At each end of every tooth of a motor's stator, a separate piece must keep the coil off the steel and hold its end turns in shape while a needle winds 133 turns of 0.71 mm wire; that makes 9,600 a year. The tooth is 12 mm wide; measured from the motor's axis, the slot beside it runs from 48 to 64.7 mm, and a 2.2 mm hole in the stack's end face lies at 66.5 mm. Film liners 0.3 mm thick stand 3 mm out of the slots on both sides, the coil's end may reach 11.5 mm from the stack, earthed parts begin at 14.5 mm, the rotor turns inside 45.3 mm, and the winding may reach 150 C.

With 9,600 a year a mould pays, and PPS-GF40 stands 150 C and fills thin walls. The wire bends over a bed as wide as the tooth and 4.2 mm high, with its edges rounded to 1 mm. That lifts it above the liners' 3 mm edges. The bed lies between the two liners and is cored from below to leave 2 mm walls.

Two cheeks, 1.6 mm thick and 18 mm wide, stand 16.1 mm apart and hold the end turns. They rise 12 mm, just over the coil's 11.5 mm, and start 3 mm up so that they pass over the liners. Their faces have 1 degree of draft and their top corners are rounded to 3 mm. A foot runs outward over the stack and carries a 2 mm peg, 2.5 mm long, for the hole. The peg only places the piece; once wound, the coil traps it.

The part in build123d (millimetres):

```python
"""Tooth insulator.

The origin is the peg's centre in the stack's end face, 66.5 mm from the motor's axis; x points away from that axis and z away from the stack.
"""

from build123d import *

TOOTH_W = 12
SLOT_ROOT = 48
SLOT_FLOOR = 64.7
PEG_R = 66.5
PEG_D = 2
PEG_LENGTH = 2.5
LINER_T = 0.3
LINER_PROUD = 3
BED_H, BED_CORNER, BED_WALL, FOOT_W, FOOT_END, DRAFT = 4.2, 1, 2, 10, 68.5, 1
CHEEK_T, CHEEK_H, CHEEK_W, CHEEK_CORNER, CHEEK_ROOT = 1.6, 12, 18, 3, 0.4

inner, outer = SLOT_ROOT + LINER_T - PEG_R, SLOT_FLOOR - LINER_T - PEG_R
with BuildPart() as insulator:
    with BuildSketch(Plane.XY.offset(LINER_PROUD)):  # cheeks that hold the coil's end
        with Locations((inner - CHEEK_T / 2, 0), (outer + CHEEK_T / 2, 0)):
            Rectangle(CHEEK_T, CHEEK_W)
    extrude(amount=CHEEK_H - LINER_PROUD, taper=DRAFT)
    fillet(insulator.edges().group_by(Axis.Z)[-1].filter_by(Axis.X), CHEEK_CORNER)
    with BuildSketch(Plane.YZ.offset(inner - CHEEK_T / 2)) as bed:  # the bed that the wire bends over
        Rectangle(TOOTH_W, BED_H, align=(Align.CENTER, Align.MIN))
        fillet(bed.vertices().group_by(Axis.Y)[-1], BED_CORNER)
    extrude(amount=outer - inner + CHEEK_T)
    fillet([e for e in insulator.edges() if abs(e.center().Z - BED_H) < 0.01 and abs(e.center().Y) < 0.01], CHEEK_ROOT)
    with BuildSketch(), Locations(((inner + outer) / 2, 0)):  # cored to an even wall
        RectangleRounded(outer - inner + CHEEK_T - 2 * BED_WALL, TOOTH_W - 2 * BED_WALL, BED_CORNER)
    extrude(amount=BED_H - BED_WALL, taper=DRAFT, mode=Mode.SUBTRACT)
    fillet(insulator.edges().filter_by_position(Axis.Z, BED_H - BED_WALL - 0.01, BED_H - BED_WALL + 0.01), CHEEK_ROOT)
    with BuildSketch() as foot:
        with Locations((outer + CHEEK_T / 2, 0)):
            Rectangle(FOOT_END - PEG_R - outer - CHEEK_T / 2, FOOT_W, align=(Align.MIN, Align.CENTER))
        fillet(foot.vertices().group_by(Axis.X)[-1], CHEEK_CORNER)
    extrude(amount=LINER_PROUD)
    Cylinder(PEG_D / 2, PEG_LENGTH, align=(Align.CENTER, Align.CENTER, Align.MAX))
    chamfer(insulator.edges().group_by(Axis.Z)[0], 0.3)

result = insulator.part
```
